Two identical weights, stacked on a belt pulley, balance a platform that circles at up to 400 rpm on a 12.7 mm crank. Together they must offset 20 kg on that throw, or 254 kg·mm, on the side away from the crank pin. Measured from the shaft axis, with the pin toward +x, the pulley has M8 threads at (-50, ±50) mm. Between the pulley's face and the crank's cheek there is 26 mm of height for both. The shaft is 30 mm thick there, and they go on from the side once it is in place. The next shaft's surface passes 157 mm from the axis. The space is dry, and 1,200 weights are needed a year.

Metal on the crank pin's side would cancel balance, so the best shape is half a ring. It also slides onto the shaft from the side. Steel plate of 12.7 mm makes a stack of 25.4 mm, which leaves 0.6 mm under the cheek.

With a 125 mm outer and a 30 mm inner radius, one plate gives 2/3 x (125³ - 30³) x 12.7 x 7.85e-6 = 128 kg·mm. Two give 256, against the 254 wanted. The outer edge stays 32 mm from the next shaft.

At 400 rpm each plate pulls outward with about 225 N, an easy load for two M8 bolts through 9 mm holes. The flat outline is laser cut, the four corners are rounded to 5 mm, and zinc plating is enough in a dry space.

CAD program (build123d, mm):

```python
"""Counterweight."""

from build123d import *

BOLT_HOLE = 9
WEIGHT_R, WEIGHT_BORE, WEIGHT_T, WEIGHT_BOLTS = 125, 30, 12.7, [(-50, -50), (-50, 50)]
CUT = Mode.SUBTRACT

with BuildPart() as weight:
    with BuildSketch() as half:
        Circle(WEIGHT_R)
        Circle(WEIGHT_BORE, mode=CUT)
        split(bisect_by=Plane.YZ, keep=Keep.BOTTOM)
        fillet(half.vertices().group_by(Axis.X)[-1], 5)
        with Locations(*WEIGHT_BOLTS):
            Circle(BOLT_HOLE / 2, mode=CUT)
    extrude(amount=WEIGHT_T)

result = weight.part
```
